Four of these stand round the clamp of a floating microphone cradle. Each connects the clamp to an upper and a lower elastic cord.

Measured from the clamp's outer surface and mid-height:
- the clamp is a steel band, 35 mm across and 46 mm high, with 2.5 mm rivets at heights of ±13.5 mm;
- the cords are 3.5 mm thick, and their centres must sit 8.25 mm out and 27.75 mm above and below;
- each cord pulls with up to 3.1 N outward and 3.3 N toward mid-height;
- at heights of ±9 mm a handle wire passes. 3.5 mm to the side of the centre line it leaves 1.4 mm above the surface.

The cords are closed loops. They must go in by hand without tools, stay in when the cradle bounces, and not chafe. Indoor use, matt black. 200,000 a year.

A closed loop cannot be threaded through a hole, so each eye is an open square spiral. The cord slips through a 4 mm gap between stem and tip, passes over the tip, where there is 4.3 mm, and drops into a pocket 4 mm wide. The pull is outward and toward mid-height, so it holds the cord against the pocket's outer wall and floor.

One strip of mild steel (DC01), 7 mm wide and 1 mm thick, makes both eyes. That suits a progressive die at 200,000 a year. Every fold is 90° with an inner radius of 1.5 mm, four to an eye, and each eye is 11 mm square. The strip is tumbled and painted, and the tips have 1 mm corners, which spares the braid.

The weakest place is the rivet hole, 2.7 mm in a 7 mm strip. There the cord bends it with 3.1 × 14.25 + 3.3 × 7.75 = 70 N mm, or 97 MPa. The 1 mm thickness also clears the handle wire.

The model, in OpenSCAD:

```openscad
// Carrier.

$fn = 96;

MID = 36;  // half the carrier's height
STRIP = 1;  // thickness
CARRIER_W = 7;
RIVET_HOLE = 2.7;
RIVET_Z = 13.5;
EYE = 11;
EYE_R = 1.5;
EYE_POCKET = 4;
EYE_TIP = 3.2;
EYE_TIP_R = 1;
EYE_OUTER_R = EYE_R + STRIP;
EYE_SIDE = EYE - 2 * EYE_OUTER_R;
EYE_FLOOR = EYE_POCKET - 2 * EYE_R;

// centres of the eye's bends
LEFT = EYE_OUTER_R;
RIGHT = LEFT + EYE_SIDE;
TOP = MID - EYE_OUTER_R;
BOTTOM = TOP - EYE_SIDE;
POCKET = RIGHT - EYE_FLOOR;

TIP_X = POCKET - EYE_OUTER_R;
TIP_Z = BOTTOM + EYE_TIP;

eps = 0.01;

function arc(c, r, from, to, n = $fn / 4) =
    [for (i = [0:n]) let (a = from + (to - from) * i / n) c + r * [cos(a), sin(a)]];

module half_profile() {
    polygon(concat(
        // outer side of the strip, up to the tip
        [[0, 0]],
        arc([LEFT, TOP], EYE_OUTER_R, 180, 90),
        arc([RIGHT, TOP], EYE_OUTER_R, 90, 0),
        arc([RIGHT, BOTTOM], EYE_OUTER_R, 0, -90),
        arc([POCKET, BOTTOM], EYE_OUTER_R, -90, -180),
        [[TIP_X, TIP_Z], [TIP_X + STRIP, TIP_Z]],
        // and back along the inner side
        arc([POCKET, BOTTOM], EYE_R, -180, -90),
        arc([RIGHT, BOTTOM], EYE_R, -90, 0),
        arc([RIGHT, TOP], EYE_R, 0, 90),
        arc([LEFT, TOP], EYE_R, 90, 180),
        [[STRIP, 0]]
    ));
}

// the tip's corners
module tip_corners() {
    for (side = [0, 1])
        mirror([0, side, 0])
            translate([TIP_X - eps, CARRIER_W / 2 - EYE_TIP_R, TIP_Z - EYE_TIP_R])
                rotate([90, 0, 90])
                    linear_extrude(STRIP + 2 * eps)
                        difference() {
                            square(EYE_TIP_R + eps);
                            circle(EYE_TIP_R);
                        }
}

module rivet_hole() {
    translate([0, 0, RIVET_Z])
        rotate([0, 90, 0])
            cylinder(h = 4 * STRIP, d = RIVET_HOLE, center = true);
}

difference() {
    rotate([90, 0, 0])
        linear_extrude(CARRIER_W, center = true)
            union() {
                half_profile();
                mirror([0, 1]) half_profile();
            }

    for (end = [0, 1])
        mirror([0, 0, end]) {
            tip_corners();
            rivet_hole();
        }
}
```
